A van needs a rigid front plate to carry its registration.

- A printed reflective sheet of 430 x 140 mm is stuck on the front, with a margin of at least 4 mm all round.
- Behind, the plate is bonded to the rim of a hollow plastic holder. The rim is 320 x 110 mm outside and about 4 mm wide. Its centre lies 4 mm above the plate's.
- The bumper's recess allows 480 x 170 mm.
- People lean on it and brush past: take 50 N on the end of the plate.
- Stones, salt and pressure washing. No sharp corners.
- 400 a year.

The sheet and its margins need at least 438 x 148 mm, so I make the plate 440 x 152. It then overhangs the holder by 60 mm at each end, and that overhang sets the thickness.

A push of 50 N there gives 50 x 60 = 3,000 N mm. Across 152 mm of 1.5 mm sheet the stress is 3,000 / 57 = 53 MPa, about a quarter of the yield of 5052-H32. At 1 mm it would be 118 MPa, and one harder shove would leave a bend.

5052 stands up to salt and takes paint, which also gives the reflective sheet a good ground. The outline is laser-cut flat, with 8 mm corner radii. The laser leaves the sheet's edges sharp, and the program draws them square, so both faces are deburred all round, to about 0.3 mm, before painting. Then nobody is scratched. There are no screw holes: the rim's glue line runs all round, and holes would cut into the printed sheet.

The part in FreeCAD (millimetres):

```python
"""Number plate."""

import FreeCAD as App
import Part
from FreeCAD import Vector

PLATE_W = 440
PLATE_H = 152
SHEET = 1.5
CORNER_R = 8

plate = Part.makeBox(PLATE_W, PLATE_H, SHEET, Vector(-PLATE_W / 2, -PLATE_H / 2, 0))

# Round the four upright corner edges
corners = [e for e in plate.Edges if e.BoundBox.ZLength > SHEET / 2]
result = plate.makeFillet(CORNER_R, corners)

Part.show(result)
```
